- Front end of a servo motor: bolts it to the machine, holds the front bearing and shaft seal.
- Datum: mounting face; depths run rearward.
- Machine: 140 mm square, spigot 110 × 3.5 mm forward, four M10 bolts on a 165 mm circle.
- Seal 50 × 7 mm, from 3 mm deep. Bearing 62 × 16 mm, from 14 mm, locked both ways with a 1 mm shim behind it. Between them, from 12.5 to 14 mm, the shaft's circlip, 38.6 mm across in its groove and about 40 mm while spread over the 30 mm shaft, which goes on from the front before the seal.
- Motor tube: seats at 14 mm, with a 128 mm spigot 6 mm long carrying an O-ring. Four M5 screws at (±56.5, ±40.5) enter 8 mm from behind.
- Room behind: winding head from 20 mm deep, between 82 and 118 mm diameter; rotor from 48 mm.
- Loads: 970 N radial and 450 N forward at the bearing; 43 N m torque.
- IP65, up to 100 °C; 5,000 a year.

Seats on both sides of one square plate, at 5,000 a year, suit an A380 die casting with turned seats. A solid plate would cast badly, so it is cored from both faces. An annular recess in front and pockets behind leave walls of 3 to 4 mm, with full depth kept round the bolts and screws. The M5 threads have 1.8 mm of metal round them at the thinnest. Four ribs in the recess tie the seal's hub to the spigot ring.

The bearing's hub is 72 mm across and ends 38 mm behind the face. It reaches inside the winding head with 5 mm to spare round its turned end and 4.2 mm round its cast root, and has 5 mm of wall round the bearing. The forward thrust meets a solid shoulder at 14 mm. A circlip groove of 65 mm behind the shim only has to stop the bearing from backing out.

The M5 threads are blind, 9.5 mm deep, so 4.5 mm of metal keeps water out from the front. The 128 mm bore opens to 129.7 mm at its mouth, to take in the free O-ring without cutting it.

The model, in FreeCAD:

```python
"""Flange."""

import math

import FreeCAD as App
import Part
from FreeCAD import Vector

STOCK = 0.5  # left on castings for machining
LEAD = 0.5  # lead-in chamfers
FRAME, FRAME_R, FLANGE_T = 140, 10, 14
BOLT_CIRCLE, BOLT_HOLE = 165, 11
SPIGOT_D, SPIGOT_H = 110, 3.5
RECESS_D, RECESS_X = 100, 10
HUB_D, HUB_X = 59, 2.5
RIB_W, RIB_X = 3.5, 4.5
SEAL_D, SEAL_W, SEAL_X = 50, 7, 3  # DIN 3760; its lip faces the machine
FLANGE_WALL = 4
FRONT_PILOT_D, FRONT_PILOT_L = 128, 6
FRONT_HUB_D, FRONT_HUB_X = 72, 38
FRONT_BEARING, FRONT_BEARING_X = (30, 62, 16), 14  # 6206, locked
COLLAR_X = FRONT_BEARING_X + FRONT_BEARING[2]
SHIM_T = 1
BORE_CLIP_T = 2
FRONT_CLIP_X = COLLAR_X + SHIM_T
RING_MOUTH = 1.7  # a pilot bore's mouth is so much wider, and takes in the free O-ring
TIE_AT = (56.5, 40.5)
TIE_TAP = 9.5
BOLT_AT = BOLT_CIRCLE / 2 / math.sqrt(2)
ORIGIN, Z = Vector(0, 0, 0), Vector(0, 0, 1)


def corners(x, y):
    return [(x, y), (-x, y), (-x, -y), (x, -y)]


def revolved(*contour):
    """The closed half section through (diameter, z) points, revolved about z."""
    points = [Vector(d / 2, 0, z) for d, z in contour]
    return Part.Face(Part.makePolygon(points + points[:1])).revolve(ORIGIN, Z, 360)


def core_of(contour):
    """The solid between a contour and the axis."""
    return revolved((0, contour[0][1]), *contour, (0, contour[-1][1]))


def tapered(outline, top, bottom, angle):
    """A solid that narrows from its outline at the top down to the bottom."""
    inset = (top - bottom) * math.tan(math.radians(angle))
    return Part.makeLoft([outline(0, top), outline(inset, bottom)], True, True)


def fillet_at(shape, z, radius):
    """Fillet the edges that lie at the height z."""
    return shape.makeFillet(radius, [e for e in shape.Edges if abs(e.CenterOfMass.z - z) < 1e-3])


TIE_SCREWS = corners(*TIE_AT)
BOLTS = corners(BOLT_AT, BOLT_AT)
FLANGE_FRONT = [(SPIGOT_D - 2 * LEAD, -SPIGOT_H), (SPIGOT_D, LEAD - SPIGOT_H), (SPIGOT_D, 0)]  # 110 j6
SEAL_SEAT = [(SEAL_D + 1, HUB_X), (SEAL_D, HUB_X + 1), (SEAL_D, SEAL_X + SEAL_W), (44, SEAL_X + SEAL_W), (44, FRONT_BEARING_X)]
FRONT_PILOT_BORE = [(FRONT_PILOT_D + RING_MOUTH, FLANGE_T), (FRONT_PILOT_D, FLANGE_T - 1.6), (FRONT_PILOT_D, FLANGE_T - FRONT_PILOT_L - 0.5)]
FRONT_SEAT = [(FRONT_BEARING[1] + 2 * LEAD, FRONT_HUB_X), (FRONT_BEARING[1], FRONT_HUB_X - 1), (FRONT_BEARING[1], FRONT_BEARING_X), (54, FRONT_BEARING_X), (54, FRONT_BEARING_X - 1), (44, FRONT_BEARING_X - 1)]
BORE_CLIP_GROOVE = (65, 2.15)  # DIN 472 62 x 2
BORE_CLIP_GROOVE_X = FRONT_CLIP_X + BORE_CLIP_T - BORE_CLIP_GROOVE[1]


def frame_outline(inset, z):
    """The square frame with its round corners."""
    side, start = FRAME / 2 - inset, FRAME / 2 - FRAME_R
    middle = start + (FRAME_R - inset) / math.sqrt(2)
    line = Part.LineSegment(Vector(side, -start, z), Vector(side, start, z)).toShape()
    arc = Part.Arc(Vector(side, start, z), Vector(middle, middle, z), Vector(start, side, z)).toShape()
    return Part.Wire([e.rotated(ORIGIN, Z, angle) for angle in (0, 90, 180, 270) for e in (line, arc)])


def rib_outline(inset, z):
    """The rib on +x, which runs from the hub to the spigot."""
    length, width = (RECESS_D - HUB_D) / 2 + 4, RIB_W + 1
    points = [Vector((RECESS_D + HUB_D) / 4 + x, y, z) for x, y in corners(length / 2 - inset, width / 2 - inset)]
    return Part.makePolygon(points + points[:1])


def pocket_outline(inset, z):
    """The pocket in the +x +y corner, round its bosses, with its own corners rounded."""
    wall, pilot, tie_boss, bolt_boss, r = (FRAME - 7) / 2, FRONT_PILOT_D / 2 + 3, 4.3, 9, 1.8
    tie, bolt = Vector(TIE_AT[0], TIE_AT[1], 0), Vector(BOLT_AT, BOLT_AT, 0)

    def towards(centre, radius, point):
        return centre + (point - centre).normalize() * radius

    # centres of the rounded corners, counter-clockwise round the pilot, then back along the walls
    tail = math.sqrt((pilot + r) ** 2 - (wall - r) ** 2)
    near_bolt = BOLT_AT - math.sqrt((bolt_boss + r) ** 2 - (wall - r - BOLT_AT) ** 2)
    along = ((pilot + r) ** 2 - (tie_boss + r) ** 2 + tie.Length ** 2) / (2 * tie.Length)
    across = math.sqrt((pilot + r) ** 2 - along ** 2)
    out = towards(ORIGIN, 1, tie)
    aside = Vector(-out.y, out.x, 0)
    a = Vector(wall - r, tail, 0)
    b = out * along - aside * across
    c = out * along + aside * across
    d = Vector(tail, wall - r, 0)
    e = Vector(near_bolt, wall - r, 0)
    f = Vector(wall - r, near_bolt, 0)

    sides = [
        [towards(ORIGIN, pilot + inset, p) for p in (a, a + b, b)],
        [towards(tie, tie_boss + inset, p) for p in (b, tie * 2, c)],
        [towards(ORIGIN, pilot + inset, p) for p in (c, c + d, d)],
        [Vector(d.x, wall - inset, 0), Vector(e.x, wall - inset, 0)],
        [towards(bolt, bolt_boss + inset, p) for p in (e, ORIGIN, f)],
        [Vector(wall - inset, f.y, 0), Vector(wall - inset, a.y, 0)],
    ]
    edges = []
    for side, following, centre in zip(sides, sides[1:] + sides[:1], (b, c, d, e, f, a)):
        start, end = side[-1], following[0]
        edges.append(Part.Arc(*side) if len(side) == 3 else Part.LineSegment(*side))
        edges.append(Part.Arc(start, towards(centre, r - inset, start + end - centre), end))
    return Part.Wire([edge.toShape() for edge in edges]).translated(Vector(0, 0, z))


def flange_casting():
    back, front, floor = FLANGE_T + STOCK, -SPIGOT_H - STOCK, RECESS_X + FLANGE_WALL - STOCK
    casting = tapered(frame_outline, back, -STOCK, 1.3)
    casting = casting.fuse(core_of([(SPIGOT_D + 0.6, front), (SPIGOT_D + 0.9, -1), (SPIGOT_D + 2.9, 0)])).removeSplitter()

    recess = revolved((HUB_D - 1, front), (RECESS_D + 0.4, front), (RECESS_D - 1, RECESS_X), (HUB_D + 1, RECESS_X))
    casting = casting.cut(fillet_at(recess, RECESS_X, 1.5))
    casting = casting.cut(core_of([(HUB_D, front), (HUB_D, HUB_X - STOCK)]))

    rib = tapered(rib_outline, RECESS_X + 1, RIB_X, 4.5)
    casting = casting.multiFuse([rib.rotated(ORIGIN, Z, angle) for angle in (0, 90, 180, 270)]).removeSplitter()

    # cores the plate from behind
    pocket = revolved((0, back), (FRONT_PILOT_D - 0.6, back), (FRONT_PILOT_D - 1.7, FLANGE_WALL), (RECESS_D + 5.6, FLANGE_WALL), (RECESS_D + 4.6, floor), (0, floor))
    casting = casting.cut(fillet_at(pocket, FLANGE_WALL, 1.5))

    # core the corners round their bosses
    pocket = fillet_at(tapered(pocket_outline, back, FLANGE_WALL, 3), FLANGE_WALL, 0.8)
    for tool in (pocket, pocket.mirror(ORIGIN, Vector(1, 0, 0)), pocket.mirror(ORIGIN, Vector(0, 1, 0)), pocket.rotated(ORIGIN, Z, 180)):
        casting = casting.cut(tool)
    for x, y in TIE_SCREWS:
        casting = casting.cut(Part.makeCone(1.4, 1.9, 9, Vector(x, y, back - 9)))

    casting = casting.fuse(core_of([(FRONT_HUB_D + 4, floor), (FRONT_HUB_D + 1.8, floor + 1.2), (FRONT_HUB_D + 0.6, FRONT_HUB_X + STOCK)])).removeSplitter()
    seal_floor, bearing_floor = SEAL_X + SEAL_W - STOCK, FRONT_BEARING_X + STOCK
    casting = casting.cut(core_of([(SEAL_D - 0.6, HUB_X - STOCK), (SEAL_D - 1.6, seal_floor), (42.6, seal_floor), (43.2, bearing_floor - 1), (53, bearing_floor - 1), (53.4, bearing_floor),
                                   (FRONT_BEARING[1] - 2.1, bearing_floor), (FRONT_BEARING[1] - 0.5, FRONT_HUB_X + STOCK)]))
    for x, y in BOLTS:
        casting = casting.cut(Part.makeCone(BOLT_HOLE / 2 - 0.9, BOLT_HOLE / 2 - 0.25, FLANGE_T + 2 * STOCK, Vector(x, y, -STOCK)))
    return casting


flange = flange_casting()
flange = flange.cut(revolved((RECESS_D - 10, -SPIGOT_H), *FLANGE_FRONT, (2 * FRAME, 0), (2 * FRAME, -10), (RECESS_D - 10, -10)))
flange = flange.cut(core_of([(HUB_D + 6, 0), (HUB_D + 6, HUB_X), *SEAL_SEAT]))
flange = flange.cut(revolved((2 * FRAME, FLANGE_T), *FRONT_PILOT_BORE, (FRONT_PILOT_D - 6, FRONT_PILOT_BORE[-1][1]), (FRONT_PILOT_D - 6, 20), (2 * FRAME, 20)))
flange = flange.cut(revolved((FRONT_HUB_D, FRONT_HUB_X + 1), (FRONT_HUB_D, FRONT_HUB_X - 15), (90, FRONT_HUB_X - 15), (90, FRONT_HUB_X + 1)))  # a true grip
flange = flange.cut(core_of([(90, FRONT_HUB_X + 1), (90, FRONT_HUB_X), *FRONT_SEAT]))
flange = flange.cut(Part.makeCylinder(BORE_CLIP_GROOVE[0] / 2, BORE_CLIP_GROOVE[1], Vector(0, 0, BORE_CLIP_GROOVE_X)))
for x, y in BOLTS:
    flange = flange.cut(Part.makeCylinder(BOLT_HOLE / 2, FLANGE_T + 2, Vector(x, y, -1)))
for x, y in TIE_SCREWS:
    flange = flange.cut(Part.makeCylinder(2.5, TIE_TAP, Vector(x, y, FLANGE_T - TIE_TAP)))  # M5

result = flange.removeSplitter()
Part.show(result)
```
